At the end of an arm, a vertical steel housing holds the wrist's swivel bearings. Two side pieces, left and right, fix it to the forearm. Design the side piece.

From the swivel axis, x runs back along the forearm and z up from its centre line. The housing is 96 mm in diameter, from z = -37 to 29, and of weldable steel. The forearm is a 60 mm square aluminium profile that starts at x = 52, with a 10 mm T-slot along the middle of each side. The side pieces' inner faces are 61 mm apart. Steel straps 6 mm thick close the socket, their outer faces at z = -36 and 37. Shims fill its play round the profile: 0.5 mm at each side and 1 mm on top.

The wrist's upper fork plate turns above z = 31.5 and sweeps out to x = 52. The wrist loads the joint with up to 394 Nm of bending. Forty a year.

Each cheek is a flat plate on edge, where it is stiffest against the bending: 10 mm S355, laser-cut and drilled, then welded to the housing and straps.

It starts 37 mm from the swivel axis, where a plate 30.5 mm off centre meets the 48 mm radius of the housing, and runs to x = 121, so 69 mm of it lies along the forearm.

Next to the housing it reaches only z = 26, under the wrist's fork plate. From x = 54, just outside the fork's sweep, it steps up to z = 37 to meet the upper strap. The lower edge is at z = -36 throughout.

The low part is the weakest section, 62 mm high. Two cheeks there give 394,000 / (2 x 10 x 62² / 6) = 31 MPa.

Two 9 mm holes on the centre line, at x = 69 and 99, take M8 screws into the profile's slot.

CAD program (CadQuery, mm):

```python
"""Swivel cheek. Drawn flat, with the brief's z along y; the origin is on the forearm's centre line, 575 mm behind the swivel axis."""

import math
import cadquery as cq

forearm_length = 575
clearance = {5: 5.5, 6: 6.6, 8: 9, 10: 11, 12: 13.5}  # ISO 273 medium holes
shim_t = 0.5
thick_shim_t = 1  # as drawn; the fitter picks from steps of 0.1
forearm, forearm_x = 60, (-523, 43)
swivel_d = 96
swivel_cheek_x, swivel_cheek_h, swivel_cheek_t, swivel_screws = -454, 52, 10, (-506, -476)
strap_t, strap_play, socket_half = 6, thick_shim_t, forearm / 2 + shim_t  # close the cheeks to a socket round the forearm
strap_front = forearm_x[0] + 2  # 2 mm behind the profile's end, clear of the fork plate's sweep

root, half = -forearm_length + math.sqrt((swivel_d / 2) ** 2 - socket_half ** 2), swivel_cheek_h / 2
top, low, knee = forearm / 2 + strap_play + strap_t, -forearm / 2 - strap_t, strap_front

result = (
    cq.Workplane("XY")
    .polyline([(root, low), (swivel_cheek_x, low), (swivel_cheek_x, top), (knee, top), (knee, half), (root, half)])
    .close()
    .extrude(swivel_cheek_t)
    .edges("|Z and >X")
    .fillet(2)
    .faces(">Z")
    .workplane(origin=(0, 0, 0))
    .pushPoints([(x, 0) for x in swivel_screws])
    .hole(clearance[8])
)
```
